A drone's arm is held open by a cross bar that a spring pushes into notches in the arm. The user draws it back by hand. The datum is the middle of the bar.

- Slides in two slots, 4.1 mm high, in cheeks that reach from 7 to 11.5 mm each side of the middle.
- Locks two ears of the arm, each from 3.6 to 6.9 mm off the middle.
- A sprung plunger with a 2.46 mm nose pushes at the middle, square to the bar, and must keep it from sliding out sideways.
- A finger grip sits on each end, held by an M2.5 screw that reaches 5 mm past the grip's face. The grips must not rub on the cheeks.
- Worst load: 830 N from the ears, square to both bar and plunger.
- Greased; outdoors, dry; 3,000 cycles.
- 800 a year.

With 415 N on each ear and 4 mm between the middles of ear and cheek, the bar bends with 1.7 N m. Its weakest section is at the plunger's hole, where the stress is about 410 MPa. This rules out 6061 aluminium and common stainless. Quenched and tempered 42CrMo4 yields above 650 MPa.

The bar is turned to 4 mm diameter, cross-drilled and reamed, then ground and nickel-plated, because it slides and wedges on its surface. A round bar needs no setting in its slots.

The 2.5 mm cross hole takes the plunger's nose, which also keeps the bar centred. Each end has an M2.5 thread 5.8 mm deep for the grip screw. Beside the cheek's inner face the thread leaves 7.7 mm², and shear there is 54 MPa. At 23.3 mm the bar is 0.3 mm longer than the cheeks are wide, so tightened grips still slide freely.

The model, in CadQuery:

```python
"""Lock bar."""

from math import radians, tan
import cadquery as cq

TAP_DRILL = {2.5: 2.05, 3: 2.5}
PITCH = {2.5: 0.45, 3: 0.5}
BREAK = 0.3  # edge break and lead-in chamfer
BAR_D = 4
BAR_L = 23.3
BAR_THREAD = 5.8
PLUNGER_D = 2.5


def tapped(d, depth):
    """What drill and tap take out of a blind hole that runs down from z = 0."""
    core, drilled = TAP_DRILL[d] / 2, depth + 2 * PITCH[d]
    return (
        cq.Workplane("XZ")
        .polyline([
            (0, 0),
            (0, -drilled - core * tan(radians(20))),
            (core, -drilled),
            (core, -depth),
            (d / 2, -depth),
            (d / 2, 0),
        ])
        .close()
        .revolve(360, (0, 0, 0), (0, 1, 0))
    )


def tapped_pin(d, length, thread):
    """A pin along z about its middle, with an M2.5 thread in each end."""
    hole = tapped(2.5, thread).translate((0, 0, length / 2))
    return (
        cq.Workplane("XY")
        .circle(d / 2)
        .extrude(length / 2, both=True)
        .faces("<Z or >Z")
        .edges()
        .chamfer(BREAK)
        .cut(hole)
        .cut(hole.mirror("XY"))
    )


plunger_hole = cq.Workplane("YZ").circle(PLUNGER_D / 2).extrude(BAR_D, both=True)
bar = tapped_pin(BAR_D, BAR_L, BAR_THREAD).cut(plunger_hole)

result = bar
```
